We need 60 covers a year for the electronics bay in a drone's back. The cover also carries the satellite antenna's mast, whose top stands 71 mm above its feet and gets knocked in handling.

Datum: centre of the recess, x across, y aft; heights from the plane of the mast's feet. The recess is 158.4 x 102.4 mm with 6.2 mm corners. The back is half an ellipse across, 190 mm wide and 52 high; its crest is 6 mm up at the centre and rises 9 mm from front to rear edge.

- Ledge: 2.2 mm below the outer surface, round a central opening of 136 x 80 mm, with a foam strip 3 wide and 1.5 thick along its outer edge.
- M2.5 threaded inserts in flat pits 6.4 mm wide, tops and pit floors 2.4 mm below the surface: (±72, -39), (±72, 33), (±25, 45).
- Mast feet: flat ellipses 12 x 33 mm at (±25, -17), each with pilot holes for 2.2 mm tapping screws 7.5 mm fore and aft. A 2 mm cable leaves the centre of the foot at x = 25.

Within 35 mm of the middle line, wiring reaches to 8 mm below the feet. Outdoor use, rain included.

Two jobs meet here: a weathertight lid and a footing for the mast. Sintered PA12 gives the curved skin, the seats and the ribs in one piece.

The skin is 1.2 mm thick. Under each of the six screws a 5.6 mm pad reaches down to the insert, 2.4 mm below the surface. The pads stop the lid with 1 mm left for the foam, so the strip is squeezed by a third however hard the screws are turned. The screws stand inside the strip, so rain that crept under a head would run down its 3.1 mm hole into the bay. Each head therefore goes down on a ring of soft sealant, which is wiped off and renewed every time the lid has been opened.

The mast's feet sit in flat elliptical recesses with 0.25 mm of play all round and a 1.5 mm floor. The recess walls locate the feet, and tapping screws hold them from below. A 3.6 mm hole passes the cable. The feet are bedded in a sealant that stays soft; without it, rain would run down the gap round them and through the screw and cable holes.

A knock on the mast bends the thin skin at its feet. Two ribs under each foot, 1.2 mm thick and 76 mm long, spread that along the lid. They end 7 mm below the feet, just above the wiring.

CAD program (build123d, mm):

```python
"""Front hatch, in the drone's own coordinates: the brief's datum lies at (0, -144, 340)."""

import functools
import math
from build123d import *

ROTOR_X = 380
ARM_SLOPE = 9.5
BOOM_Z = 232
WALL = 1.2
SHIELD = [(0, 1), (0.38, 0.925), (0.707, 0.707), (0.925, 0.38), (1, 0), (0.968, -0.25), (0.9, -0.49), (0.79, -0.71), (0.66, -0.885), (0.53, -0.97), (0.3, -1), (0, -1)]
CIRCLE = [(math.cos(math.radians(a)), math.sin(math.radians(a))) for a in (90, 67.5, 45, 22.5, 0, -15, -30, -44, -55, -64, -77, -90)]
SQUARE = [(0, 1), (0.45, 0.98), (0.84, 0.84), (0.98, 0.45), *SHIELD[4:]]
NOSE_ROWS = [(-234, 66, 332, 266, 200, 1), (-229, 74, 333, 272, 200, 0.72), (-218, 85.5, 335, 285, 199.5, 0.26), (-203, 93, 338, 294, 199, 0)]
BODY_ROWS = [NOSE_ROWS[-1], (-165, 94.5, 344, 294, 199, 0), (-110, 95, 348, 294, 199, 0), (-50, 95, 349, 294, 199, 0), (10, 95, 349, 294, 199, 0),
             (60, 95, 349, 294, 200, 0), (110, 91, 349, 295, 212, -0.1), (160, 85, 348, 298, 231, -0.4)]
NOSE_SEAM = BODY_ROWS[0][0]
TAIL_SEAM = BODY_ROWS[-1][0]
HATCH_X = 79
HATCH_R = 6
LEDGE = 11
FRONT_HATCH = (-195, -93)
FRONT_HATCH_SCREWS = [(72, -183), (72, -111), (25, -99)]
REAR_HATCH_SCREWS = [(72, -37), (72, 33), (72, 95), (25, -49), (25, 102)]
HATCH_SPOT = 0.3
HATCH_PAD = 2.4
HATCH_PAD_D = 5.6
HATCH_HOLE = 3.1
MAST_Y = -161
MAST_FOOT_Z = 340
POST_X = 25
POST_FOOT = (12, 33)
MAST_SCREW_Y = 7.5
MAST_RIB_X = 4.5
MAST_RIB_Z = 333
BLOCK_UP = 18
DECK_X = 45
COS, SIN = math.cos(math.radians(ARM_SLOPE)), math.sin(math.radians(ARM_SLOPE))
DECK_Z = BOOM_Z + (ROTOR_X - DECK_X) * SIN / COS + BLOCK_UP / COS
CLEAR = {2: 2.4, 2.2: 2.6, 2.5: 2.9, 3: 3.4}
UP = (Align.CENTER, Align.CENTER, Align.MIN)
CUT = Mode.SUBTRACT
SIDES = (1, -1)


def place(at, z=(0, 0, 1), x=None):
    return Location(Plane(at, x_dir=x, z_dir=z))


def corners(x, y):
    return [(a * x, b * y) for b in SIDES for a in SIDES]


def both(points):
    """A half outline closed by its mirror image about x = 0."""
    return [*points, *[(-x, y) for x, y in points[::-1] if abs(x) > 1e-9]]


def station(y):
    """The fuselage's row at y, on curves that never overshoot the given rows."""
    k = max(0, min(sum(r[0] <= y for r in BODY_ROWS) - 1, len(BODY_ROWS) - 2))
    rates = [[(v - u) / (b[0] - a[0]) for u, v in zip(a, b)] for a, b in zip(BODY_ROWS, BODY_ROWS[1:])]
    slopes = [rates[0], *([2 * p * q / (p + q) if p * q > 0 else 0 for p, q in zip(a, b)] for a, b in zip(rates, rates[1:])), rates[-1]]
    h = BODY_ROWS[k + 1][0] - BODY_ROWS[k][0]
    t = (y - BODY_ROWS[k][0]) / h
    return [(1 + 2 * t) * (1 - t) ** 2 * a + t * (1 - t) ** 2 * h * p + t * t * (3 - 2 * t) * b + t * t * (t - 1) * h * q
            for a, b, p, q in zip(BODY_ROWS[k], BODY_ROWS[k + 1], slopes[k], slopes[k + 1])]


def section(row, inset=0.0, shift=0.0):
    y, half, top, mid, keel, form = row
    shares = [(u + (p - u) * abs(form), v + (q - v) * abs(form)) for (u, v), (p, q) in zip(SHIELD, CIRCLE if form > 0 else SQUARE)]
    points = both([(u * (half - inset), mid + v * ((top - mid if v > 0 else mid - keel) - inset)) for u, v in shares])
    return Wire([Edge.make_spline([(x, y + shift, z) for x, z in points], periodic=True, parameters=list(range(len(points) + 1)))])


@functools.cache
def skin(inset=0.0):
    """The middle of the fuselage, or a body so much smaller that runs past both its ends."""
    first, last = NOSE_SEAM - bool(inset), TAIL_SEAM + bool(inset)
    return Solid.make_loft([section(station(first + (last - first) * math.sin(math.pi * k / 36) ** 2), inset) for k in range(19)])  # sections close up toward the ends


def crown(x, y):
    """A place on the fuselage's back, its z pointing out."""
    def height(x, y):
        edge = section(station(y)).edge()
        low, high = 0, 0.25
        for _ in range(24):
            middle = (low + high) / 2
            low, high = (middle, high) if edge.position_at(middle).X < abs(x) else (low, middle)
        return edge.position_at(low).Z
    z = height(x, y)
    return place((x, y, z), (height(x - 1, y) - height(x + 1, y), height(x, y - 1) - height(x, y + 1), 2))


HATCH_SEATS = [[crown(s * x, y) for x, y in screws for s in SIDES] for screws in (FRONT_HATCH_SCREWS, REAR_HATCH_SCREWS)]


def hatch_prism(span, grow):
    with BuildPart() as prism:
        with BuildSketch(Plane.XY.offset(DECK_Z)):
            with Locations((0, sum(span) / 2)):
                RectangleRounded(2 * (HATCH_X + grow), span[1] - span[0] + 2 * grow, HATCH_R + max(grow, 0))
        extrude(amount=60)
    return prism.part


def hatch(span, seats):
    with BuildPart() as lid:
        add(skin() & hatch_prism(span, 0))
        add(skin(WALL), mode=CUT)
        with Locations(*[seat * Pos(0, 0, -HATCH_PAD) for seat in seats]):
            Cylinder(HATCH_PAD_D / 2, HATCH_PAD - 0.7, align=UP)
        with Locations(*[seat * Pos(0, 0, -HATCH_SPOT) for seat in seats]):
            Cylinder(2.8, 2, align=UP, mode=CUT)
            Cylinder(HATCH_HOLE / 2, 6, mode=CUT)  # inside the foam strip: soft sealant under each head keeps rain out
    return lid.part


feet = [(s * POST_X, MAST_Y) for s in SIDES]
with BuildPart() as pads:
    with BuildSketch(Plane.XY.offset(MAST_FOOT_Z - 1.5)):
        with Locations(*feet):
            Ellipse(POST_FOOT[0] / 2 + 1.6, POST_FOOT[1] / 2 + 1.6)
    extrude(amount=10)
    front, rear = FRONT_HATCH
    with Locations(*[(x + s * MAST_RIB_X, (front + rear) / 2, MAST_RIB_Z) for x, _ in feet for s in SIDES]):
        Box(WALL, rear - front - 2 * LEDGE - 4, 20, align=UP)  # ribs take a knock on the mast
    add(skin(0.6), mode=Mode.INTERSECT)
with BuildPart() as lid:
    add(hatch(FRONT_HATCH, HATCH_SEATS[0]))
    add(pads.part)
    with BuildSketch(Plane.XY.offset(MAST_FOOT_Z)):
        with Locations(*feet):
            Ellipse(POST_FOOT[0] / 2 + 0.25, POST_FOOT[1] / 2 + 0.25)
    extrude(amount=12, mode=CUT)
    with Locations(*[(x, MAST_Y + y, MAST_FOOT_Z) for x, y in corners(POST_X, MAST_SCREW_Y)]):
        Cylinder(CLEAR[2.2] / 2, 6, mode=CUT)
    with Locations((POST_X, MAST_Y, MAST_FOOT_Z)):
        Cylinder(1.8, 6, mode=CUT)

result = lid.part
```
